A small bracket joins the thumb rest of a hand exoskeleton to the bar that carries it. We make 24 devices a year with one bracket each.

Take the middle of the bar's front end, on its top face, as datum. The bar is 11 mm wide and 9.5 mm deep, with M3 threads in its top 9.5 and 20.5 mm behind the datum.

The thumb rest has a flat lug, 13 mm wide and 25 mm high, which stands across the bar's front end. Seen from behind the bar, the lug leans 24 degrees to the right from a point 3 mm left of centre. M3 threads in it lie 12 and 19.5 mm up the lean. Its rear face is in line with the bar's end.

The thumb pushes the rest upwards along the lug with 27 N, 37 mm ahead of the lug's rear face. Both joints should stay square when their screws are only moderately tight.

An L of foot and upright would follow from the two faces, but a plain L is too weak. The upward part of the load, 25 N, acts 46 mm ahead of the foot's first screw. A foot of 13 × 4.2 mm, less its 3.4 mm hole, has 28 mm³: 25 × 46 / 28 = 41 MPa, against 35 for printed PETG.

A cheek 3.5 mm thick on the side to which the lug leans joins foot and upright. It hangs 7 mm down beside the bar and reaches forward beside the lug, with 0.2 mm of play to each. So it stiffens the corner and also squares the lug's joint. On the bar it only stops the foot's front from turning left. To the right the screw holes would allow 0.4 mm in 11, or 2 degrees, before the cheek touches, so friction must hold the load's side part of 11 N. That puts 11 × 57 / 11 = 57 N on the first screw. At 0.3 Nm an M3 screw clamps with about 500 N; less 100 N of lift, and with a friction of 0.2, it holds 80 N. But PETG creeps under the screw's head, and at half the clamp (250 - 100) × 0.2 = 30 N are left, which is too little. So the bar's joint as drawn doesn't surely stay square. The foot must get a lip 3.5 mm thick along the first 8 mm of its left edge, which hangs 4 mm down beside the bar with 0.2 mm of play. With the play of the second screw's hole, the foot's front then turns right by 0.4 mm in 20 at most, or 1 degree, however loose the screws are.

Foot and upright are 4.2 mm thick with a 2.4 mm blend between them, and each has two 3.4 mm clearance holes. The bracket is printed solid on edge, so that the layers run from the foot round into the upright.

CAD program (build123d, mm):

```python
"""Thumb angle."""

import math
from functools import cache
from build123d import *

M3_CLEAR = 3.4
LEAD_IN = 0.3
BEAM_SIDES = (-8, 3)
ANGLE_T, ANGLE_W, ANGLE_L, ANGLE_ROOT, ANGLE_SCREWS = 4.2, 13, 25, 2.4, (9.5, 20.5)
CHEEK_T, CHEEK_DROP, CHEEK_TOP, CHEEK_FRONT, CHEEK_PLAY = 3.5, 7, 17, 6, 0.2  # on the +y side, to which the lug leans, along the bar and the lug
LUG_LEAN = 24
LUG_SIDE = -3
LUG_SCREWS = (12, 19.5)
UPRIGHT_H = 28
LUG_H = 25
BLADE_W = 13


def sin(a):
    return math.sin(math.radians(a))


def cos(a):
    return math.cos(math.radians(a))


def polar(r, angle, centre=(0, 0)):
    """A point at that angle from straight up, towards the first axis."""
    return (centre[0] + r * sin(angle), centre[1] + r * cos(angle))


def outward(a, b):
    """The angle of the right-hand normal to a band that runs from one disc (x, y, r) to the next."""
    return math.atan2(b[1] - a[1], b[0] - a[0]) - math.acos((a[2] - b[2]) / math.dist(a[:2], b[:2]))


def hull(*discs):
    """The face inside a band drawn round discs (x, y, r), given anticlockwise."""
    pairs = list(zip(discs, discs[1:] + discs[:1]))
    ways = [outward(a, b) for a, b in pairs]
    rim = lambda d, w: (d[0] + d[2] * math.cos(w), d[1] + d[2] * math.sin(w))
    edges = []
    for k, (a, b) in enumerate(pairs):
        middle = ways[k - 1] + (ways[k] - ways[k - 1]) % math.tau / 2
        edges += [Edge.make_three_point_arc(rim(a, ways[k - 1]), rim(a, middle), rim(a, ways[k])), Edge.make_line(rim(a, ways[k]), rim(b, ways[k]))]
    return Face(Wire(edges))


@cache
def bore(d, depth, lead=LEAD_IN, sunk=0.0, above=0.6):
    """A hole from z = 0 down, with a lead-in or a countersink."""
    with BuildPart() as tool:
        with BuildSketch(Plane.XZ):
            Polygon((0, above), (0, -depth), (d / 2, -depth), (d / 2, -lead - sunk), (d / 2 + lead, -sunk), (d / 2 + lead, above), align=None)
        revolve(axis=Axis.Z)
    return tool.part


def cut(tool, *places):
    with Locations(*places):
        add(tool, mode=Mode.SUBTRACT)


LUG = Pos(0, LUG_SIDE, 0) * Rot(-LUG_LEAN, 0, 0)  # in the angle: z up the lug

beside_bar, beside_lug = (BEAM_SIDES[1] - BEAM_SIDES[0]) / 2 + CHEEK_PLAY, BLADE_W / 2 + CHEEK_PLAY
on_lug = lambda y, z: polar(z, LUG_LEAN, polar(y, LUG_LEAN + 90, (LUG_SIDE, 0)))
knee = lambda out: (beside_bar + out, ((beside_bar + out - LUG_SIDE) * cos(LUG_LEAN) - beside_lug - out) / sin(LUG_LEAN))
with BuildPart() as cheek:  # stiffens foot and upright, and guides both along their mates
    with BuildSketch(Plane.YZ):
        Polygon((beside_bar, -CHEEK_DROP), (beside_bar + CHEEK_T, -CHEEK_DROP), knee(CHEEK_T), on_lug(beside_lug + CHEEK_T, LUG_H), on_lug(beside_lug, LUG_H), knee(0), align=None)
    extrude(amount=ANGLE_L, both=True)
    with BuildSketch(Plane.XZ) as side:
        Polygon((-CHEEK_FRONT, -1), (0, -CHEEK_DROP), (ANGLE_SCREWS[0], -CHEEK_DROP), (ANGLE_L - ANGLE_W / 2, 1), (ANGLE_T, ANGLE_T - 0.5),
                (ANGLE_T - 1, CHEEK_TOP), (0, CHEEK_TOP), (-CHEEK_FRONT, CHEEK_TOP - CHEEK_FRONT - 1), align=None)
        fillet(side.vertices().filter_by(lambda v: v.Y < CHEEK_TOP - 1), 1.5)
    extrude(amount=20, both=True, mode=Mode.INTERSECT)
with BuildPart() as angle:
    with BuildSketch(Plane.YZ):
        add(hull((-ANGLE_W / 2 + 0.5, 0.5, 0.5), (ANGLE_W / 2 - 0.5, 0.5, 0.5), (*on_lug(beside_lug - 2, LUG_SCREWS[1] + 1), 3), (*on_lug(0, UPRIGHT_H - 5), 5)))
    extrude(amount=ANGLE_T + ANGLE_ROOT - 0.2)
    with BuildSketch(Plane.XZ):  # leaves a blend at the root of the upright
        with Locations((ANGLE_T, ANGLE_T)):
            RectangleRounded(20, 40, ANGLE_ROOT, align=(Align.MIN, Align.MIN))
    extrude(amount=20, both=True, mode=Mode.SUBTRACT)
    with BuildSketch():
        Rectangle(ANGLE_L - ANGLE_W / 2, ANGLE_W, align=(Align.MIN, Align.CENTER))
        with Locations((ANGLE_L - ANGLE_W / 2, 0)):
            Circle(ANGLE_W / 2)
    extrude(amount=ANGLE_T)
    add(cheek.part)
    cut(bore(M3_CLEAR, ANGLE_T, 0.1), *[Pos(x, 0, ANGLE_T) for x in ANGLE_SCREWS], *[LUG * Pos(ANGLE_T, 0, z) * Rot(0, 90, 0) for z in LUG_SCREWS])

result = angle.part
```
